This adapter joins a powered prosthesis to the wearer's socket and passes load to a sensor. Datum: its axis, and the aluminium deck it stands on; toe to -y, mm.

- Socket receiver, four M8 set screws: head 16.5 across, from height 19 to 30, front and rear flanks closing in by 8° downward, on a spherical seat of radius 24.
- Deck: M5 threads at (±19, ±19), screwed from above.
- Load cell, 12.7 across and 3.8 high, button down at y 3, its tip 0.2 below the deck's face. It bears 1.1 kN and has 400 N of preload. Its lead leaves forward.
- Cap: bore 41.2 between heights 7.5 and 12, sealed against water.

Loads: 2,065 N down, 112 N m fore and aft. The cell must feel the load yet never carry most of it. Sweat and rain. 200 a year.

Set screws dent soft metal and sweat rusts plain steel, so this is 420 stainless, turned and milled, hardened to 48 HRC, polished and passivated.

The head's root is the weak section, 13.4 x 16.5 mm with rounded corners. 112 N m gives about 250 MPa there before the notch, so I put a 1.5 mm radius round it.

Load sharing comes from the base. It is a cross of four arms, 4.5 mm thick, relieved by 0.3 mm underneath inside a 45 mm circle. It therefore stands only on the arms' tips. Above the arms a 4 mm undercut goes in to a 25 mm waist, so they can bend a little. I expect about an eighth of the load in the cell: 400 + 2,065 / 8 = 660 N at proof load.

The cell sits in a 12.8 mm seat with a groove for its lead. The dome is 41 mm wide and carries a 1.5 mm O-ring, squeezed by 0.4. The M5 heads just clear it, so a key reaches them from above.

The part in CadQuery (millimetres):

```python
"""Pyramid. The deck's face, height 0 in the brief, lies at z = 221 here; x and y are the brief's."""

import math
import cadquery as cq

SUNK = {3: 6.8, 5: 11.2, 8: 18.1}  # countersinks for ISO 10642
CAP_Z = 233
HEAD, HEAD_H, HEAD_R, FLANK, ROOT_R, HEAD_EDGE = 16.5, 11, 3, 8, 1.5, 0.4
DOME_D, DOME_H, DOME_R = 41, 7, 24
FLANGE_T, FLANGE_BOLT, EAR_R, CROTCH_R, WAIST_D, UNDERCUT, FREE_D, FREE_DEEP, FREE_RAMP = 4.5, 19, 7, 12, 25, 4, 45, 0.3, 1.5
HOLLOW_D = 9
HOLLOW_H = 4.5
SEAL_D = 39
SEAL_Z = 230.5
SEAL_W = 2
CELL_SEAT = 12.8
CELL_SUNK = 3.6
CELL_WAY = 2.5
CELL_Y = 3  # it lies on the neutral line of pyramid and deck, where a moment on heel or toe hardly opens or shuts the gap
DECK_Z = 221


def dome_centre():
    return CAP_Z - math.sqrt(DOME_R**2 - DOME_D**2 / 4)


def dome_point(z):
    """The point (radius, z) of the dome at height z."""
    return math.sqrt(DOME_R**2 - (z - dome_centre()) ** 2), z


def flange_ear_pair(angle):
    """A bar with a round ear at each end, across the flange at this angle."""
    length = 2 * FLANGE_BOLT * math.sqrt(2) + 2 * EAR_R
    return cq.Workplane("XY", origin=(0, 0, DECK_Z)).slot2D(length, 2 * EAR_R, angle).extrude(FLANGE_T)


def head_outline(up):
    """The head's section so far above the dome: its front and rear flanks lean, its sides stand upright."""
    half = HEAD / 2 - (HEAD_H - up) * math.tan(math.radians(FLANK))
    return cq.Sketch().rect(HEAD, 2 * half).vertices().fillet(HEAD_R)


flange, neck = DECK_Z + FLANGE_T, CAP_Z + DOME_H
waist, cove = WAIST_D / 2, UNDERCUT / 2

# shaft and dome, with the undercut and the seal's groove
pyramid = (
    cq.Workplane("XZ")
    .moveTo(0, DECK_Z)
    .lineTo(waist + cove, DECK_Z)
    .lineTo(waist + cove, flange)
    .threePointArc((waist, flange + cove), (waist + cove, flange + UNDERCUT))
    .lineTo(DOME_D / 2, flange + UNDERCUT)
    .lineTo(DOME_D / 2, SEAL_Z)
    .lineTo(SEAL_D / 2, SEAL_Z)
    .lineTo(SEAL_D / 2, SEAL_Z + SEAL_W)
    .lineTo(DOME_D / 2, SEAL_Z + SEAL_W)
    .lineTo(DOME_D / 2, CAP_Z)
    .threePointArc(dome_point(CAP_Z + DOME_H / 2), dome_point(neck))
    .lineTo(0, neck)
    .close()
    .revolve(360, (0, 0), (0, 1))
)

# head
head = (
    cq.Workplane("XY", origin=(0, 0, neck))
    .placeSketch(head_outline(0), head_outline(HEAD_H).moved(cq.Location((0, 0, HEAD_H))))
    .loft()
)
pyramid = (
    pyramid.union(head)
    .edges(cq.selectors.BoxSelector((-waist, -waist, neck - 0.1), (waist, waist, neck + 0.1), boundingbox=True))
    .fillet(ROOT_R)
    .faces(">Z")
    .edges()
    .chamfer(HEAD_EDGE)
)

# flange
ears = (
    flange_ear_pair(45)
    .union(flange_ear_pair(-45))
    .edges("|Z")
    .edges(cq.selectors.BoxSelector((-2 * EAR_R, -2 * EAR_R, DECK_Z), (2 * EAR_R, 2 * EAR_R, flange)))
    .fillet(CROTCH_R)
)
pyramid = pyramid.union(ears)

# free face under the flange
free = cq.Solid.makeCone(FREE_D / 2, FREE_D / 2 - FREE_RAMP, FREE_DEEP, cq.Vector(0, 0, DECK_Z), cq.Vector(0, 0, 1))
pyramid = pyramid.cut(cq.Workplane(obj=free))

# the cell bears on its rim
pyramid = (
    pyramid.copyWorkplane(cq.Workplane(cq.Plane((0, CELL_Y, DECK_Z), (1, 0, 0), (0, 0, -1))))
    .pushPoints([(0, 0)])
    .cboreHole(HOLLOW_D, CELL_SEAT, CELL_SUNK, HOLLOW_H)
)
way = cq.Workplane("XZ", origin=(0, 0, DECK_Z)).slot2D(2 * CELL_WAY, CELL_WAY, 90).extrude(FREE_D / 2)
pyramid = pyramid.cut(way)

# flange bolts
pyramid = (
    pyramid.copyWorkplane(cq.Workplane("XY", origin=(0, 0, flange)))
    .rarray(2 * FLANGE_BOLT, 2 * FLANGE_BOLT, 2, 2)
    .cskHole(5.5, SUNK[5], 90, FLANGE_T)
)

result = pyramid
```
